- Closes the top of a hydraulic knee damper, holds its rod seal and clamps the parts inside.
- Datum: the cylinder's end face; heights upward, one axis.
- Cylinder: aluminium, 40 mm outside. Its mouth is a smooth 37.6 mm seat down to −2.65, then an M37 × 1 thread down to −7. O-ring 35 × 1.5 for the seat.
- Rod guide: 31.96 mm across, lower face at −4, top face at 0.5. The cap must press on that top face before it reaches the cylinder's end.
- Rod: 14 mm. Seal with wiper lip, 22 mm outside and 4.5 high, standing on the guide.
- Upward load 1.0 kN from the oil, besides the clamping.
- Fully bent, the knee's crank comes to 10.6 mm on the axis, and the rear edge of the knee head to 5.5 mm, 15.7 mm behind the axis.
- Splashes and grit outside; 300 a year.

One thread has to clamp the guide and everything under it, so the cap must not bottom on the cylinder. I leave 0.3 mm between its shoulder and the cylinder's end; the clamping then always goes through the guide.

It is turned from 7075-T6 and anodised. From below, the bore steps from 32 mm for the guide to 22 mm for the seal, and to 16.5 mm where the wiper meets the rod. A 1.2 mm lip over the seal's heel keeps it in. Above the thread a 35.2 mm neck carries the O-ring, squeezed from 1.5 to 1.2 mm in the cylinder's seat, so the thread stays on the oil side.

The top slopes from the 40 mm edge to 6.2 mm high, which stays below the crank. The head's rear edge comes closer: it passes the slope with 1.3 mm to spare. There is no room for a hexagon, so two notches 3 mm wide take a pin spanner.

The part in build123d (millimetres):

```python
"""Cylinder cap. Heights count from the damper's lower pivot; the cylinder's end face lies at 91."""

from build123d import *

LEAD = 0.5  # lead-in chamfers
CYLINDER_D = 40
CYLINDER_TOP = 91
CAP_THREAD = 37
CAP_BOTTOM = 84.3
CAP_GAP = 0.3
CAP_NECK_D = 35.2
CAP_NECK_L = 2.65
CAP_CROWN = [(CYLINDER_D / 2, 92), (12.5, 97.2)]
SPANNER_W, SPANNER_R, SPANNER_Z = 3, 16, 93.5
GUIDE_D = 32
GUIDE_Z = (84.5, 91.5)
ROD_SEAL_D = 22
ROD_SEAL_H = 4.5
WIPER_D = 16.5
SIDE = Plane.XZ  # seen from -Y


def half_section(points):
    """A turned part's half section through (radius, z); a third number is the radius of an arc that ends there, + anticlockwise."""
    with BuildSketch(SIDE) as sketch:
        with BuildLine():
            for a, b in zip(points, points[1:] + points[:1]):
                RadiusArc(a[:2], b[:2], -b[2]) if len(b) > 2 else Line(a[:2], b[:2])
        make_face()
    return sketch.sketch


CAP_SHOULDER = CYLINDER_TOP + CAP_GAP
CAP_THREAD_Z = (CAP_BOTTOM, CAP_SHOULDER - CAP_NECK_L)
SEAL_HEEL = GUIDE_Z[1] + ROD_SEAL_H
CAP_SKIN = [(CAP_THREAD / 2 - 0.7, CAP_BOTTOM), (CAP_THREAD / 2, CAP_BOTTOM + 0.7), (CAP_THREAD / 2, CAP_THREAD_Z[1]), (CAP_NECK_D / 2, CAP_THREAD_Z[1]), (CAP_NECK_D / 2, CAP_SHOULDER),
            (CYLINDER_D / 2 - 0.2, CAP_SHOULDER), (CYLINDER_D / 2, CAP_SHOULDER + 0.2)]
CAP_BORE = [(WIPER_D / 2, CAP_CROWN[1][1]), (WIPER_D / 2, SEAL_HEEL), (ROD_SEAL_D / 2, SEAL_HEEL), (ROD_SEAL_D / 2, GUIDE_Z[1] + 0.7), (ROD_SEAL_D / 2 + 0.3, GUIDE_Z[1]),
            (GUIDE_D / 2, GUIDE_Z[1]), (GUIDE_D / 2, CAP_BOTTOM + LEAD), (GUIDE_D / 2 + LEAD, CAP_BOTTOM)]

with BuildPart() as cap:
    revolve(half_section([*CAP_SKIN, *CAP_CROWN, *CAP_BORE]), Axis.Z)
    with BuildSketch(Plane.XY.offset(SPANNER_Z)), PolarLocations(SPANNER_R + 5, 2, 90):  # notches for a pin spanner
        SlotCenterToCenter(10, SPANNER_W)
    extrude(amount=10, mode=Mode.SUBTRACT)

result = cap.part
```
